Two inductive switches tell a pallet lift that it has reached the top or the bottom. They need a holder on the lift's base, 300 a year.

The datum lies on the base's top, midway between two M4 threads that are 19 mm apart.

- Switches: M12 barrels, 40 mm long, level and pointing forward, each clamped between two nuts 17 mm across flats. Their axes are 95 and 23 mm up.
- A round flag, 21 mm across, moves up and down 54 mm ahead. The switch faces stand 2 mm from it.
- Each switch must be adjustable in height by about 2 mm either way.
- A 76 mm round flange, 10 mm high, is centred 51 mm ahead and 46 mm to one side.
- A deck lies 108 mm up.
- The holder carries only the switches.

An angle bent from 3 mm DC01 sheet holds both switches on one wall, so they share one line to the flag. The wall stands 22 mm ahead of the threads. From there a 40 mm barrel reaches the flag with thread left behind for the rear nut.

Two upright slots, 12.5 mm wide with 4 mm of travel, let each switch be set to trip at its end of the stroke. The wall is 107 mm high: enough to close the upper slot, and 1 mm under the deck. Its width of 30 mm gives the nuts a full seat and passes the round flange by 4 mm.

The foot's two holes lie 9.5 mm either side of the middle, where a hex key gets past the lower barrel. The blank is laser cut and zinc plated.

CAD program (build123d, mm):

```python
"""Switch bracket. The origin lies on the base's top at the wall's front face, 22 mm ahead of the brief's datum; forward is -y."""

from itertools import pairwise
from build123d import *

FLOOR_Z, FLOOR_T = 20, 6
FLOOR_TOP = FLOOR_Z + FLOOR_T
TUBE_H = 40
TUBE_TOP = FLOOR_TOP + TUBE_H
STROKE = 60
PLATE_Z = 297
SWITCH_ROD_L = 114
FLAG_H = 12
LIFT_PAD_T = 10
BASE_Z = TUBE_TOP + LIFT_PAD_T
BASE_T = 24
BASE_TOP = BASE_Z + BASE_T
SWITCH_FOOT = [(-9.5, 22), (9.5, 22)]
SWITCH_Z = [PLATE_Z - SWITCH_ROD_L + FLAG_H, PLATE_Z - SWITCH_ROD_L - STROKE]  # at each end of the stroke the flag's leading edge reaches a switch's axis
BRACKET_T = 3
LEFT = (1, 0, 0)
FRONT = (0, -1, 0)
CLEAR = {3: 3.4, 4: 4.5, 5: 5.5, 6: 6.6, 8: 9, 10: 11}
HIGH = (Align.CENTER, Align.CENTER, Align.MAX)


def frame_at(origin, z, x=None):
    """A place whose z points along z."""
    return Plane(origin, x_dir=x, z_dir=z).location


def drill(d, depth, places, z=0):
    """Holes into the piece being built, down from each place: (x, y) at height z, or a Location."""
    with Locations(*[p if isinstance(p, Location) else Pos(*p, z) for p in places]):
        Cylinder(d / 2, depth, align=HIGH, mode=Mode.SUBTRACT)


def slot(d, travel, depth, places, z=0):
    """Slots along y, down from each place."""
    for p in places:
        with BuildSketch(Plane(p if isinstance(p, Location) else Pos(*p, z))) as outline:
            SlotCenterToCenter(travel, d, rotation=90)
        extrude(outline.sketch, -depth, mode=Mode.SUBTRACT)


def folded(line, t, r):
    """The section of a bent sheet that lies on the left of the line, with inside radius r."""
    points = [Vector(p) for p in line]
    ways = [(b - a).normalized() for a, b in pairwise(points)]
    normals = [Vector(-w.Y, w.X) for w in ways]
    mitres = [normals[0], *[(a + b) / (1 + a.dot(b)) for a, b in pairwise(normals)], normals[-1]]
    back = [p + m * t for p, m in zip(points, mitres)]
    with BuildSketch() as section:
        with BuildLine():
            Polyline(*back[::-1], *points, close=True)
        make_face()
        for k, (before, after) in enumerate(pairwise(ways), 1):
            inner, outer = (back[k], points[k]) if before.cross(after).Z > 0 else (points[k], back[k])
            fillet(section.vertices().sort_by_distance(inner)[0], r)
            fillet(section.vertices().sort_by_distance(outer)[0], r + t)
    return section.sketch


def angle_bracket(width, height, foot, t):
    """Adds an upright whose outer face lies on y = 0, with its foot toward +y."""
    extrude(Plane.YZ * folded([(0, height), (0, 0), (foot, 0)], t, t), width / 2, both=True)


with BuildPart() as bracket:
    angle_bracket(30, SWITCH_Z[0] - BASE_TOP + 12, 30, BRACKET_T)
    slot(12.5, 4, BRACKET_T, [frame_at((0, 0, z - BASE_TOP), FRONT, LEFT) for z in SWITCH_Z])  # each switch is set to trip at its end of the stroke
    drill(CLEAR[4], BRACKET_T, SWITCH_FOOT, BRACKET_T)

result = bracket.part
```
